- This plate joins the two floats of a 1.6 kg pond boat and carries its equipment.
- Datum: boat's centre line, at the front pair of float screws; x to port, y aft, in mm.
- Floats: tops level, from x = 72 to 158 each side. M4 points at x = ±114, y = 0, 125, 250.
- M3 points between the floats: litter stop (±12, 2); capsule saddles (±31, 6.5 and 65.5); fan pylon (0, 216.5 and 243.5); posts (±58, 194 and 234).
- M3 points over the port float: switch (100, 135), (114, 167); mast (98, 217), (118, 202), (128, 234). Nothing may stand out below the plate there.
- Load: capsule and battery, about 4 N midway between the floats; fan thrust 1 N, 121 above the plate.
- Fresh water, spray and sun. Quantity: 1 a year.

All the interfaces lie in one plane, so a flat sheet does the job: 3 mm ABS, 270 x 280 mm, laser-cut without tooling. It needs no paint against water.

Bending is small. Taking the whole 4 N at mid-span of the 144 mm gap gives 144 N mm. The 59 mm strip between the saddle bolts has a section modulus of 88 mm³, so the stress is 1.6 MPa.

Between the floats the bolts can have nuts underneath and get plain 3.4 mm holes. The five points over the port float can't, because the sheet lies on the foam there. Their holes are drilled and countersunk from below to 6.8 mm, so flat heads sit flush and the nuts go on top. The float screws get 4.5 mm holes, 21 mm from the side edges, which leaves room for large washers. The front edge has a notch 128 mm wide and 12 mm deep, and all corners of the outline are rounded to 2 mm.

The part in build123d (millimetres):

```python
"""Deck. The origin is on the centre line, 6 aft of the front float screws; x to port, y aft, z up from the underside."""

from build123d import *

M3_HOLE = 3.4
M4_HOLE = 4.5
SINK_D = 6.8  # ISO 10642 M3 head
SHEET = 3  # thickness
DECK_W, DECK_FRONT, DECK_BACK = 270, -26, 254
NOTCH_W, NOTCH_L = 128, 12
DECK_SCREW_X, DECK_SCREW_YS = 114, (-6, 119, 244)
PRONG_Y = -4
PRONG_BOLT_X = 12
CAPSULE_Y = 30
SADDLE_X = 31
SADDLE_BOLT_Y = 29.5
SWITCH_AT = (114, 144)
STAND_BOLTS = [(-14, -15), (0, 17)]
MAST_AT = (116, 214)
MAST_BOLTS = [(-18, -3), (2, -18), (12, 14)]
FAN_Y = 222
CAGE_R = 66
REAR_RIM = 14
TONGUE_T = 6
PYLON_T = 12
PYLON_BOLT_Y = 13.5
PYLON_Y = FAN_Y + REAR_RIM - TONGUE_T - PYLON_T / 2
POST_BOLT_X = 8
POST_BOLT_YS = (188, 228)
X, Y, Z = Vector(1, 0, 0), Vector(0, 1, 0), Vector(0, 0, 1)
SIDES = (1, -1)


def at(x, y, z, axis=Z, x_dir=None):
    """A place whose z points along axis."""
    return Location(Plane((x, y, z), x_dir=x_dir or (Y if abs(axis.X) > 0.9 else X), z_dir=axis))


DECK_SCREWS = [(s * DECK_SCREW_X, y) for s in SIDES for y in DECK_SCREW_YS]
SADDLE_BOLTS = [(s * SADDLE_X, CAPSULE_Y + t * SADDLE_BOLT_Y) for s in SIDES for t in (-1, 1)]
PYLON_BOLTS = [(0, PYLON_Y + t * PYLON_BOLT_Y) for t in (-1, 1)]
POST_BOLTS = [(s * (CAGE_R - POST_BOLT_X), y) for s in SIDES for y in POST_BOLT_YS]
FOOT_BOLTS = SADDLE_BOLTS + PYLON_BOLTS + POST_BOLTS
PRONG_BOLTS = [(s * PRONG_BOLT_X, PRONG_Y) for s in SIDES]
SUNK_BOLTS = [(x + u, y + v) for (x, y), holes in ((SWITCH_AT, STAND_BOLTS), (MAST_AT, MAST_BOLTS)) for u, v in holes]  # over the pontoon

with BuildPart() as deck:
    with BuildSketch() as plan:
        with Locations((0, DECK_FRONT)):
            Rectangle(DECK_W, DECK_BACK - DECK_FRONT, align=(Align.CENTER, Align.MIN))
            Rectangle(NOTCH_W, 2 * NOTCH_L, mode=Mode.SUBTRACT)
        fillet(plan.vertices(), 2)
    extrude(amount=SHEET)
    with Locations(DECK_SCREWS):
        Hole(M4_HOLE / 2)
    with Locations(FOOT_BOLTS + PRONG_BOLTS):
        Hole(M3_HOLE / 2)
    with Locations([at(x, y, 0, -Z) for x, y in SUNK_BOLTS]):
        CounterSinkHole(M3_HOLE / 2, SINK_D / 2, counter_sink_angle=90)

result = deck.part
```
